This part swings a model boat's drive leg from side to side and lets its trim be set.

Datum: the universal joint's centre, on the vertical steering axis.
- A 3 mm pin on that axis is held by two lugs, 25 to 29 and 60.2 to 64.2 mm up. The web joining them lies 5.5 mm ahead of the axis.
- Two rods end in 2.5 mm swivel pins, 20 mm out each side and 1.9 mm aft, above the upper lug.
- The leg's flat tang tapers from 3.3 mm thick at its top front to 4.6 mm low down aft. It has an arc groove of 49 mm radius about the datum in its starboard face, and arc slots for M4 screws 26 mm aft, 33.5 and 52 mm up.
- The leg is set by hand within 3° each way and must then stay put.
- Load: 18 N sideways on the leg, 36 mm aft and 19 mm below the datum; 15 N of thrust, forward through the datum; 1.65 N m when the servo stalls amidships, and 2.1 N m at full helm, 25° each way.
- Always wet. 1,500 a year.

Hinge, tiller and clamp in one piece leave no joints to work loose, and that shape calls for moulding. Glass-filled nylon, PA6-GF30, is stiff and does not corrode.

Two closed knuckles sit just inside the lugs. The side load overhangs the lower one by 50 mm with 27 mm between them, so it carries 18 × 77 / 27 = 51 N from the side, and 15 × 58 / 27 = 32 N from the thrust. At right angles they make 61 N, or 4.5 MPa on 3 × 4.5 mm. The knuckles' 4.3 mm radius clears the web by 1.2 mm. They are reamed in line, together with the tiller above the upper lug.

Behind them, two cheeks 12 mm wide overall straddle the tang. The slot between them tapers by 0.6° a side, which matches the tang and gives the mould's core its draft. A tapered rib in the starboard cheek fits the arc groove, so the leg can turn only about the joint's centre. The core must leave the same way, swinging aft and down about that centre: drawn straight, it would catch on the rib. Hexagon pockets to port hold the M4 nuts while the screws draw the cheeks together.

CAD program (CadQuery, mm):

```python
"""Steering head."""

import math
import cadquery as cq

PIVOT_X, PROP_Z = -9, 9               # the steering axis, and the joint's centre on it
PIN_BORE = 3.05
LUG_R = 4.5
LUGS_Z = [(34, 38), (69.2, 73.2)]
KNUCKLES_Z = [(38, 42.5), (64.7, 69.1)]
TILLER_R, TILLER_Z, TILLER_END = 20, (73.4, 76.1), 3.3
TILLER_X = PIVOT_X - 1.9              # its holes are swept aft, so that both rods keep their length against the shorter servo arm
HEAD_X, HEAD_HALF, HEAD_BEVEL, HEAD_AFT_BEVEL, KNUCKLE_R, DRAFT = -17, 6, 3, 5, 4.3, 0.6
HEAD_OUTLINE = [(HEAD_X, 34), (HEAD_X, TILLER_Z[1]), (-22, TILLER_Z[1]), (-43.5, 67.6), (-50.5, 34)]
FORK_X, FORK_TOP, FORK_R = -21, 3.2, 0.8      # the floor of the fork, and its width at the top; it widens aft and downward by the draft
REGISTER_R, REGISTER_ARC = 49, (101, 139)                        # degrees up from forward
REGISTER_CREST, REGISTER_Y, REGISTER_FLANK = 2, -0.8, 20         # the crest's width, where its edges lie, and the flanks' slope
CLAMP_SCREWS, CLAMP_HOLE, NUT_SINK = [(-35, 61), (-35, 42.5)], 4.4, 1.5
ARM_TIP = -90
HEAD_DIMPLE = ((-37.5, 51.5), 1.5, 5)
SWIVEL_D = 2.5
JOINT = (PIVOT_X, 0, PROP_Z)


def side_view(y):
    """A workplane with x forward and y up, at y; its normal points to starboard."""
    return cq.Workplane("XZ", origin=(0, y, 0))


def fork_half(x, z):
    return FORK_TOP / 2 + (FORK_X - x + TILLER_Z[1] - z) * math.tan(math.radians(DRAFT))


def register(top, arc):
    """A tapered ring about the joint's centre, from inside the starboard cheek to its top, which is a list of (out, y) points."""
    foot = -HEAD_HALF / 2
    spread = top[0][0] + (top[0][1] - foot) * math.tan(math.radians(REGISTER_FLANK))
    start = math.radians(arc[0])
    plane = cq.Plane(JOINT, (math.cos(start), 0, math.sin(start)), (-math.sin(start), 0, math.cos(start)))
    return (
        cq.Workplane(plane)
        .polyline([(REGISTER_R + out, y) for out, y in [(spread, foot), *top, (-spread, foot)]])
        .close()
        .revolve(arc[1] - arc[0], (0, 0, 0), (0, -1, 0))
    )


def register_rib():
    return register([(REGISTER_CREST / 2, REGISTER_Y), (0, REGISTER_Y + 0.2), (-REGISTER_CREST / 2, REGISTER_Y)], REGISTER_ARC)


def fork_slot():
    """The slot between the head's cheeks, open above, below and aft, with the rib standing in it."""
    plans = []
    for z in (0, 100):
        floor = FORK_X - (z - LUGS_Z[0][0]) * math.tan(math.radians(DRAFT))
        corners = [(x, way * fork_half(x, z)) for x, way in ((ARM_TIP, -1), (floor, -1), (floor, 1), (ARM_TIP, 1))]
        plan = cq.Sketch().polygon([*corners, corners[0]]).vertices(">X").fillet(FORK_R).reset()
        plans.append(plan.moved(cq.Location(cq.Vector(0, 0, z))))
    return cq.Workplane("XY").placeSketch(*plans).loft(ruled=True).cut(register_rib())


def dimple(at, d, floor):
    return side_view(-floor).moveTo(*at).circle(d / 2).extrude(HEAD_HALF)


def aft_bevel():
    """The wedge that bevels the aft edge of the cheek on one side."""
    (x1, z1), (x0, z0) = HEAD_OUTLINE[-2:]
    draft = math.radians(DRAFT)
    edge = -HEAD_HALF * math.tan(draft)
    # where the bevel meets the flank and the aft face, as (out, across)
    a, b = edge - HEAD_AFT_BEVEL, HEAD_HALF
    c, d = edge + HEAD_BEVEL * math.sin(draft), HEAD_HALF - HEAD_BEVEL * math.cos(draft)
    return (
        cq.Workplane(cq.Plane((x0, 0, z0), (z0 - z1, 0, x1 - x0), (x1 - x0, 0, z1 - z0)))
        .polyline([(2 * a - c, 2 * b - d), (2 * c - a, 2 * d - b), (2 * c - a, 2 * b - d)])
        .close()
        .extrude(50, both=True)
    )


def head_moulding():
    """The steering head in one piece: closed knuckles and a tiller in front, and two cheeks that the screws draw onto the leg's tang."""
    root = HEAD_HALF - 0.3
    bevel = aft_bevel()
    cheeks = (
        side_view(0)
        .polyline(HEAD_OUTLINE)
        .close()
        .extrude(HEAD_HALF, both=True, taper=DRAFT)
        .cut(bevel)                                           # a wide bevel down the aft edge, and a narrow one along the bottom
        .cut(bevel.mirror("XZ"))
        .faces("|Y")
        .edges("<Z")
        .chamfer(HEAD_BEVEL - 0.2)
    )

    plates = side_view(0)
    for z0, z1 in (*KNUCKLES_Z, TILLER_Z):
        plates = plates.moveTo(HEAD_X - 2, z0).rect(PIVOT_X - HEAD_X + 2 + LUG_R + 1, z1 - z0, centered=False)
    plates = plates.extrude(TILLER_R + TILLER_END + 1, both=True, taper=DRAFT)

    knuckles = (
        cq.Workplane("XY")
        .moveTo(PIVOT_X, KNUCKLE_R)
        .lineTo(HEAD_X - 1, root)
        .lineTo(HEAD_X - 1, -root)
        .lineTo(PIVOT_X, -KNUCKLE_R)
        .threePointArc((PIVOT_X + KNUCKLE_R, 0), (PIVOT_X, KNUCKLE_R))
        .close()
        .extrude(TILLER_Z[0] - 1)
    )
    tiller = (
        cq.Workplane("XY", origin=(0, 0, TILLER_Z[0] - 1))
        .moveTo(TILLER_X - TILLER_END, TILLER_R)
        .lineTo(HEAD_X - 1, root)
        .lineTo(HEAD_X - 1, 0)
        .lineTo(PIVOT_X + KNUCKLE_R, 0)
        .lineTo(TILLER_X + TILLER_END, TILLER_R)
        .threePointArc((TILLER_X, TILLER_R + TILLER_END - 0.3), (TILLER_X - TILLER_END, TILLER_R))
        .close()
        .extrude(5)
    )
    tiller = tiller.union(tiller.mirror("XZ"))

    screws = side_view(0).pushPoints(CLAMP_SCREWS).circle(CLAMP_HOLE / 2).extrude(2 * HEAD_HALF, both=True)
    # pockets that hold the M4 nuts
    nuts = side_view(HEAD_HALF).pushPoints(CLAMP_SCREWS).polygon(6, 2 * 3.6 / math.cos(math.pi / 6)).extrude(NUT_SINK)
    return (
        plates.intersect(knuckles.union(tiller))
        .union(cheeks)
        .cut(fork_slot())
        .cut(dimple(*HEAD_DIMPLE))
        .cut(screws)
        .cut(nuts)
    )


HEAD_BORE = ((PIVOT_X, 0, TILLER_Z[1]), PIN_BORE, TILLER_Z[1] - KNUCKLES_Z[0][0] + 2)       # reamed in line through tiller and knuckles
TILLER_HOLES = [((TILLER_X, way * TILLER_R, TILLER_Z[1]), SWIVEL_D + 0.1, 4) for way in (1, -1)]
holes = [HEAD_BORE, *TILLER_HOLES]

part = head_moulding()
for place, d, depth in holes:
    part = part.cut(cq.Workplane("XY", origin=place).circle(d / 2).extrude(-depth))

result = part
```
